The rear cover of a robot's right thigh closes over two servos and their leads. Origin: middle of the hip's pitch axis; (outward, up) in mm, depth positive to the back. It carries no load except knocks.

- Front half: meets it at depth 2. Between heights −58 and 0 its tongue, 0.8 thick and 1 inside the outer face, stands 1.5 into this half.
- Thigh bone: a plate with its rear face at depth −11. 2.2 × 9.5 screws, heads 4.2 across, pass it from behind at (−4.5, −38.5) and (8, −38.5), and must reach 5 mm past its 2 mm thickness.
- Hip servo: body down to height −29. Knee servo: up to −48, its middle 3.5 outward. Both are 20 wide and 22 deep.
- Knee caps: 23 across, one on each side, on the knee's axis at depth 0 and height −77.
- Hip fork: 25 wide; sweeps a 24.4 radius behind the axis, from 40° below level to past vertical.
- Knee bent 110°: the calf lies behind and below a line through (depth, height) (5, −71), (18, −53) and (23, −46).
- Two flat leads, 4.5 × 1.5, enter from behind near heights −20 and −22; the lower one forks inside, to the knee servo and down behind it to the shin.

Make 100 a year.

The bone is at the front, so this half has to reach it past both servos. There are 19 mm between their bodies, and two sleeves, 7.2 mm across, run through the middle of that gap to the bone's rear face. The screw heads sit at the far end of 4.8 mm bores and hold 2.5 mm of sleeve. That leaves the 5 mm of screw asked for beyond the bone.

The back bulges to 29 mm at mid-thigh, which leaves the hip fork room to sweep inside. From there it slopes forward to 6.5 mm at its lower end, which stops short of the knee caps, and the calf folds in behind it.

The leads come in by a slot 5.5 mm wide that is open at the top, so they are laid in with their plugs on. A channel behind the knee servo leads the shin's branch down.

Deep sleeves in a thin shell suit PA12 powder printing. The skin is 1.2 mm, and 1.8 mm at the parting, where the rebate for the front half's tongue leaves 0.8 mm; the outside is painted.

The part in CadQuery (millimetres):

```python
"""Right thigh rear."""

import cadquery as cq

THIGH, KNEE_OUT = 77, 3.5
CASE_T = 20  # along the shaft
SPAN = 21  # over horn and idler
LEG_W = 22
LEG_NOSE = 11
LEG_TAIL = 29
SHEET = 2
FORK_PLAY = 0.04
FORK = SPAN + FORK_PLAY
YOKE_W = FORK + 2 * SHEET
TAPPING_CLEAR, TAPPING_HEAD = 2.5, 4.8
THIGH_POSTS = [(-4.5, -38.5), (8, -38.5)]
LEAD_D = 1.5
LEAD_NOTCH = 5.5
THIGH_LEADS = (-19.5, -22)
KNEE_CAP = (23, 8.5, 4.5)
WALL = 1.8
THIN_SKIN = 1.2
LIP, LIP_PLAY = 1.5, 0.2  # tongue between two halves
PLAY = 0.3
SLEEVE_D = 7.2
THIGH_GRIP = 2.5  # under a screw's head; more than a wall, because the thigh's front slopes in over the tip
THIGH_SKIN = [(-15.6, -10, 13.3), (15.6, -10, 15), (3.9, -23.5, -29.6), (-31.3, -4.3, -13.2), (28.9, -3.7, -9.5), (-5.8, -21, -58), (12.6, -21, -58),
              (-11.9, -19.1, -72), (19.6, -17.6, -70), (-21, 1, 13.3), (-21, 8, 13.3), (15.8, 6, 14.6), (-15.8, 26.5, 2), (15.8, 26.5, 2), (3.9, 29, -29.6),
              (-31.3, 10, -13.2), (28.9, 10, -9.5), (-8.5, 13.6, -56.5), (15.5, 13.6, -56.5), (-12.6, 3.1, -71.5), (19.4, 3.1, -71.5)]
THIGH_TONGUE = (-58, 0)
THIGH_PARTING = 2
HIP_FORK_ROOM = (-7.6, 30)


def block(x, y, z):
    """A box between two values each of x, y and z."""
    return (
        cq.Workplane()
        .box(abs(x[1] - x[0]), abs(y[1] - y[0]), abs(z[1] - z[0]), centered=False)
        .translate((min(x), min(y), min(z)))
    )


def rods(d, points, y0, y1):
    """Round bars along y, through points (x, z)."""
    return cq.Workplane("XZ", origin=(0, y0, 0)).pushPoints(points).circle(d / 2).extrude(y0 - y1)


def drum(r, x0, x1, y=0, z=0):
    """A round bar along x."""
    return cq.Workplane("YZ", origin=(x0, y, z)).circle(r).extrude(x1 - x0)


def hull_facets(corners):
    """A point and the outward normal of each facet of the convex hull of corners."""
    points = [cq.Vector(*corner) for corner in corners]
    facets = {}
    for i, a in enumerate(points):
        for j in range(i + 1, len(points)):
            for k in range(j + 1, len(points)):
                normal = (points[j] - a).cross(points[k] - a)
                if normal.Length < 1e-6:
                    continue
                normal = normal.normalized()
                heights = [(p - a).dot(normal) for p in points]
                if max(heights) > 1e-6:
                    if min(heights) < -1e-6:
                        continue
                    normal = normal * -1
                on_facet = frozenset(n for n, h in enumerate(heights) if abs(h) < 1e-6)
                facets.setdefault(on_facet, (a, normal))
    return list(facets.values())


def faceted(corners, wall=0):
    """The convex body between corners; with wall, the room inside it."""
    body = block((-50, 50), (-50, 50), (-100, 50))
    for point, normal in hull_facets(corners):
        outside = (
            cq.Workplane(cq.Plane(origin=point, normal=normal))
            .workplane(offset=-wall)
            .box(400, 400, 200, centered=(True, True, False))
        )
        body = body.cut(outside)
    return body


# the room in the shell: its wall is thin, but keeps its full thickness beside the parting
skin = faceted(THIGH_SKIN)
room = (
    faceted(THIGH_SKIN, THIN_SKIN)
    .cut(block((-99, 99), (THIGH_PARTING - 3, THIGH_PARTING + 4), (-500, 500)))
    .union(faceted(THIGH_SKIN, WALL))
)

# the rear half, with a rebate for the front half's tongue
rear_skin = skin.intersect(block((-99, 99), (THIGH_PARTING, 99), (-99, 99)))
tongue = (
    cq.Workplane("XZ", origin=(0, THIGH_PARTING, 0))
    .add(rear_skin.faces("<Y").wires().vals())
    .toPending()
    .offset2D(-WALL / 2 + LIP_PLAY / 2, "intersection")
    .extrude(-(LIP + PLAY))
    .intersect(block((-99, 99), (-99, 99), (THIGH_TONGUE[0] - PLAY, THIGH_TONGUE[1] + PLAY)))
)
left = rear_skin.cut(room).cut(tongue)

# posts, cut off where they meet the skin, for tapping screws from behind
web = -LEG_W / 2 - SHEET
head = web + SHEET + THIGH_GRIP
left = (
    left.union(rods(SLEEVE_D, THIGH_POSTS, web + SHEET, 40).intersect(skin))
    .cut(rods(TAPPING_CLEAR, THIGH_POSTS, web + SHEET, 40))
    .cut(rods(TAPPING_HEAD, THIGH_POSTS, head, 40))
)

# room for the hip's fork, and for the knee's servo and caps
fork = YOKE_W / 2 + 1
servo_room = block(
    (-CASE_T / 2 - PLAY, CASE_T / 2 + PLAY),
    (-LEG_W / 2 - SHEET - PLAY, LEG_W / 2 + PLAY),
    (0, LEG_TAIL + 1),
).translate((KNEE_OUT, 0, -THIGH))
left = (
    left.cut(block((-fork, fork), HIP_FORK_ROOM, (-2, 20)))
    .cut(drum(LEG_NOSE + 0.6, -fork, fork))
    .cut(servo_room)
    .cut(drum(KNEE_CAP[0] / 2 + 0.8, -40, 40, 0, -THIGH))
    .cut(block((KNEE_OUT - 3, KNEE_OUT + 3), (0, LEG_W / 2 + 3), (-THIGH, LEG_TAIL - THIGH)))  # the lead's way to the shin
    .cut(block((-LEAD_NOTCH / 2, LEAD_NOTCH / 2), (LEG_W / 2, 40), (THIGH_LEADS[1] - LEAD_D, 0)))  # the leads' way in from the hip
)

right = left.mirror("YZ")

result = right
```
